This is the vessel-side layer of a wrap-round heater mat for a 203.2 mm tube. It passes heat to the tube, insulates a 120 V element (1,250 V test) and shares the closing pull, up to 16 N at each fastener.

An outer sheet is bonded over it: 203 mm wide, inner radius 101.25 mm, with a 25 mm gap between its ends. Measure y from the near rim. Eight 3 mm rivet shanks pass through at y = 10, 71, 132 and 193 mm, 7 mm from one end (the hook end) and 9 mm from the other. Heating wire, 0.4 mm thick with crimps up to 0.7 mm, lies half sunk in the bonded face.

Two 1.7 mm leads enter at the near rim, 3 mm either side of a line 27 mm from the hook end. They reach solder tabs 8 mm either side of that line, at y = 19 to 24 mm, and must survive a 50 N tug. A silicone patch 1.5 mm thick and 26 mm wide, centred on that line, is bonded to this sheet's tube side from y = 1 to 30 mm; it covers the leads and their joints and insulates them from the tube. We need 2,000 a year.

The sheet has to be thin for heat, yet strong at the rivets. Silicone on glass cloth does both: the cloth carries the pull and the rubber insulates. At 0.75 mm thick it leaves 0.4 mm of rubber over a half-sunk crimp.

It is cut flat from uncured stock on a steel-rule die and curled to a 100.5 mm inner radius, a little under the tube's, so that the closure stays in tension. Its outline follows the outer sheet, with 1 mm corners. The eight holes are 3.2 mm, an easy fit on the shanks.

A 1.7 mm lead cannot be buried in a 0.75 mm sheet, so each lead gets a through slot 3 mm wide, open at the rim. The slot runs straight to y = 5 mm, steps out 5 mm by y = 14 mm, and goes on to y = 24 mm. That S-bend, on 5 mm radii, takes a tug before it reaches the solder.

The part in OpenSCAD (millimetres):

```openscad
// Inner sheet.

$fn = 96;
eps = 0.01;

BORE_R = 100.5;
WIDTH = 203;
GAP = 25;
CORNER = 1;
SHEET = 0.75;
BOND_R = BORE_R + SHEET;
OUTER_R = BOND_R + SHEET;
PAIRS = 4;
PAIR_PITCH = 61;
HOOK_INSET = 7;
SPRING_INSET = 9;
TAB_L = 5;
LEAD_PITCH = 6;
LEAD_INSET = 27;
TAB_PITCH = 16;
JOG_YS = [8, 11];  // an S-bend anchors each lead ahead of its joint
JOG_R = 5;
TAB_Y = 19;
SLOT_W = 3;
ELEMENT_Y = TAB_Y + TAB_L;
HOLE_D = 3.2;
EDGE_A = asin(GAP / 2 / OUTER_R);
HOOK_A = -EDGE_A - HOOK_INSET / OUTER_R * 180 / PI;
SPRING_A = EDGE_A + SPRING_INSET / OUTER_R * 180 / PI;
CAP_A = -EDGE_A - LEAD_INSET / OUTER_R * 180 / PI;
PAIR_YS = [for (k = [0 : PAIRS - 1]) WIDTH / 2 + (k - (PAIRS - 1) / 2) * PAIR_PITCH];

// A place round the mat's axis, with z outward.
module on_mat(angle, y, radius) {
    rotate([0, angle, 0]) translate([0, y, radius]) children();
}

// What a rounded corner at the origin leaves of its square.
module corner_waste() {
    difference() {
        translate([-eps, -eps]) square(CORNER + eps);
        translate([CORNER, CORNER]) circle(CORNER);
    }
}

module curled_sheet(radius) {
    difference() {
        rotate([-90, 0, 0]) rotate([0, 0, EDGE_A - 90])
            rotate_extrude(angle = 360 - 2 * EDGE_A, $fn = 360)
                translate([radius, 0]) square([SHEET, WIDTH]);

        for (side = [0, 1]) mirror([side, 0, 0])
            on_mat(EDGE_A, 0, radius - SHEET)
                linear_extrude(3 * SHEET) {
                    corner_waste();
                    translate([0, WIDTH]) mirror([0, 1]) corner_waste();
                }

        for (a = [HOOK_A, SPRING_A], y = PAIR_YS)
            on_mat(a, y, radius)
                cylinder(d = HOLE_D, h = 4 * SHEET, center = true);
    }
}

// One side of a lead's way, d to the left of its middle.
function way(d) =
    let (
        turn = atan2((TAB_PITCH - LEAD_PITCH) / 2, JOG_YS[1] - JOG_YS[0]),
        run = JOG_R * tan(turn / 2),
        steps = 24
    )
    concat(
        [[LEAD_PITCH / 2 - d, -SLOT_W / 2]],
        [for (i = [0 : steps]) let (a = turn * i / steps)
            [LEAD_PITCH / 2 + JOG_R - (JOG_R + d) * cos(a),
             JOG_YS[0] - run + (JOG_R + d) * sin(a)]],
        [for (i = [steps : -1 : 0]) let (a = turn * i / steps)
            [TAB_PITCH / 2 - JOG_R + (JOG_R - d) * cos(a),
             JOG_YS[1] + run - (JOG_R - d) * sin(a)]],
        [[TAB_PITCH / 2 - d, ELEMENT_Y - SLOT_W / 2]]
    );

module lead_slots() {  // the leads lie in these, from the rim to their tabs
    left = way(SLOT_W / 2);
    right = way(-SLOT_W / 2);
    for (side = [0, 1]) mirror([side, 0]) {
        polygon(concat(left, [for (i = [len(right) - 1 : -1 : 0]) right[i]]));
        translate([TAB_PITCH / 2, ELEMENT_Y - SLOT_W / 2]) circle(d = SLOT_W);
    }
}

difference() {
    curled_sheet(BORE_R);
    on_mat(CAP_A, 0, BORE_R)
        linear_extrude(4 * SHEET, center = true) lead_slots();
}
```
